Cables run in an open channel under a sloping cast arm, and something has to hide them and hold them in. The user lays in two cables of up to 6.5 mm with their plugs already on, then closes the channel by hand. It must come off again without tools.

Depths are inward from the plane that touches the crown of the arm's underside; the channel's rims lie 0.9 mm inside it. The channel is 30 mm wide at the mouth and 29.4 mm at 7.2 mm deep. There a groove starts in both side walls: 30.8 mm across, 3 mm high and 112 mm long, of which the last 4 mm at each end run out on a 10 mm radius. Ribs cross the channel from 11 mm on. Both ends of the channel must stay open for the cables. Outside, up to 5 mm may stand proud.

It carries only the cables' weight. Office air, 50,000 a year.

The cover has to flex each time it is fitted and match a painted arm, so I mould it in white ABS. It is a trough 108 mm long with 1.5 mm walls and open ends, about 25 x 12 mm inside up to the ribs. Two 6.5 mm cables lie side by side with room to spare.

A barb runs along each edge and measures 30.6 mm across the pair. Each one catches 0.6 mm behind the channel's wall. Their ends just touch the groove's run-outs, which keep the cover from sliding down the arm. The barbs are ramped both ways: the inner ramp lets the cover be pushed on over the cables, and the steeper outer one lets it be peeled off from one end. The peeling force is still to be tested.

The legs stop 10.2 mm in, short of the ribs. The outside stands 2.5 mm proud of the crown and 3.4 mm proud of the channel's rims, with rounded edges. The mould parts along the crest of the barbs, so they need no slides.

The part in CadQuery (millimetres):

```python
"""Cable cover. A trough with a barb along each edge, ramped both ways: it is pushed on, and peeled off from one end.

z = 0 is the plane that the depths are measured from, and z points out of the arm, so depths are negative.
"""

from math import radians, tan
import cadquery as cq

DRAFT = 1.5
PLAY = 0.2
CHANNEL_W, RIB_IN, COVER_L, COVER_T, COVER_OUT = 30, 11, 108, 1.5, 2.5
SNAP_IN = 7.2
SNAP_H = 3
SNAP_W = 30.8


def mirrored(corners):
    """Corners (y, z) on the near side, from top to bottom, and then their mirror images."""
    return corners + [(-y, z) for y, z in corners[::-1]]


def lengthwise(corners, radius):
    """A bar along x from its section's corners (y, z), with its two top edges rounded."""
    bar = cq.Workplane("YZ", origin=(-COVER_L, 0, 0)).polyline(corners).close().extrude(2 * COVER_L)
    return bar.edges("|X").edges(">Z").fillet(radius)


def cover_core():
    top, bottom = COVER_OUT - COVER_T, -30
    a = (CHANNEL_W - 2 * COVER_T - 1.8) / 2
    b = a + (top - bottom) * tan(radians(DRAFT))
    return lengthwise(mirrored([(-a, top), (-b, bottom)]), 4.5)


def cover_ends():
    """A block as long as the cover, its ends drafted both ways from the barbs."""
    z, x = -SNAP_IN - 0.5, COVER_L / 2
    x1 = x - RIB_IN * tan(radians(DRAFT))
    return (
        cq.Workplane("XZ", origin=(0, CHANNEL_W, 0))
        .polyline([(-x1, z - RIB_IN), (x1, z - RIB_IN), (x, z), (x1, z + RIB_IN), (-x1, z + RIB_IN), (-x, z)])
        .close()
        .extrude(2 * CHANNEL_W)
    )


leg, barb = CHANNEL_W / 2 - 0.65, SNAP_W / 2 - 0.1
side = [
    (0.25 - leg, COVER_OUT),
    (-leg, PLAY - SNAP_IN),
    (-barb, -SNAP_IN - 0.5),
    (-barb, -SNAP_IN - 0.9),
    (0.35 - leg, -SNAP_IN - SNAP_H),
]

# 25 x 12 inside, and open at both ends
result = lengthwise(mirrored(side), 6).intersect(cover_ends()).cut(cover_core())
```
